Between the grease-filled gear and the dry motor of a robot joint, a partition has to carry one of the motor shaft's two bearings. The datum is the housing's shoulder, with distances counted toward the gear. The housing bore is 142 mm, and the gear's brim lies at 7 mm; twelve M5 screws on a 132 mm circle pass through both into the housing. The shaft has a 58 x 7 mm bearing from 5 to 12 mm and a 52 x 4 mm lip seal from 0 to 4 mm. A spring pushes the bearing toward the datum with up to 360 N. Beyond the brim the gear leaves a space 80 mm across. The shaft must run within 0.02 mm of the gear's axis. 2,000 are made each year.

Concentricity rules this piece, so rim and bearing seat are turned to one axis from 6061-T6 bar. The rim is 0.01 mm a side under the 142 mm bore, and the bearing seat 0.006 mm a side over the bearing, so the ring slides in without force.

The rim is 7 mm thick, filling the place between housing and gear brim, and its twelve 5.5 mm holes take the gear's own screws. No extra fastening is needed.

The bearing reaches 5 mm past that rim, so a hub 68 mm across extends to 15 mm. It clears the gear's 80 mm space by 6 mm a side. The bearing's outer ring rests on a shoulder 5 mm thick, which takes the spring's push: 360 / (π × 58 × 5) = 0.4 MPa in shear. A 1 mm lip parts bearing and seal. On the open side a 1.6 mm groove holds a snap ring, which keeps the bearing in place during assembly. The seal presses in flush with the motor side.

The model, in CadQuery:

```python
"""Large bearing plate. Z points from the gear toward the motor; the housing's shoulder, the brief's datum, lies at Z = -38.5."""

import cadquery as cq

CLEARANCE = {2: 2.4, 3: 3.4, 4: 4.5, 5: 5.5, 6: 6.6, 10: 11}
BEARING_FIT = 0.006
GEAR_PLAY = 0.01  # a side, H6/h5: the seats that keep the wave generator within 0.02 of the gear's axis
LEAD_IN = 0.5


class LARGE:
    """One size of joint module. Z is its axis, toward the cap; X points out of the side port."""

    # strain-wave gear
    gear_r = 71
    pitch_r = 41
    outer_r = 66
    gear_screw = (5, 50, 16)  # diameter, outer length, inner length
    plate = -45.5
    seat = -38.5
    # motor and shaft
    journal_r = 22.5
    bearing_r = 29


BRIM_SCREWS = 12
BEARING_WIDTH = 7
SEAL_WIDTH = 4
SEAL_HEIGHT = 3.5
SNAP_RING = (0.6, 2.3, 1.5)
SEAT_MOUTH = 3


def bearing_z(s):
    """Underside of the motor shaft's bearing in the plate."""
    return s.seat - SEAL_WIDTH - 1 - BEARING_WIDTH


def bearing_seat(r, mouth, floor):
    return [(r + LEAD_IN, mouth), (r, mouth + LEAD_IN), (r, floor)]


def plate_profiles(s):
    """The bearing plate: its outside, its bearing seat, its seal seat."""
    hub, rim, low = min(s.bearing_r + 5, s.pitch_r - 1.5), s.gear_r - GEAR_PLAY, bearing_z(s)
    seal, lip = s.journal_r + SEAL_HEIGHT, s.journal_r + 2.5
    return ([(hub, low - SEAT_MOUTH), (hub, s.plate), (rim, s.plate), (rim, s.seat - LEAD_IN), (rim - LEAD_IN, s.seat)],
            [*bearing_seat(s.bearing_r + BEARING_FIT, low - SEAT_MOUTH, low + BEARING_WIDTH), (lip, low + BEARING_WIDTH)],  # H6, between shoulder and snap ring
            [(seal + LEAD_IN, s.seat), (seal, s.seat - LEAD_IN), (seal, s.seat - SEAL_WIDTH), (lip, s.seat - SEAL_WIDTH)])


def snap_groove(s):
    """The snap ring holds the fixed bearing against its shoulder: radius, from, to."""
    return s.bearing_r + SNAP_RING[0], bearing_z(s) - SNAP_RING[2] - 0.03, bearing_z(s) + 0.07


s = LARGE

outside, bearing, seal = plate_profiles(s)
plate = (
    cq.Workplane("XZ")
    .polyline(outside + seal + bearing[::-1])
    .close()
    .revolve(360, (0, 0, 0), (0, 1, 0))
)

groove_r, z0, z1 = snap_groove(s)
plate = plate.cut(cq.Workplane("XY", origin=(0, 0, z0)).circle(groove_r).extrude(z1 - z0))

result = (
    plate.faces(">Z")
    .workplane(origin=(0, 0, s.seat))
    .polarArray(s.outer_r, 180 / BRIM_SCREWS, 360, BRIM_SCREWS)
    .hole(CLEARANCE[s.gear_screw[0]])
)
```
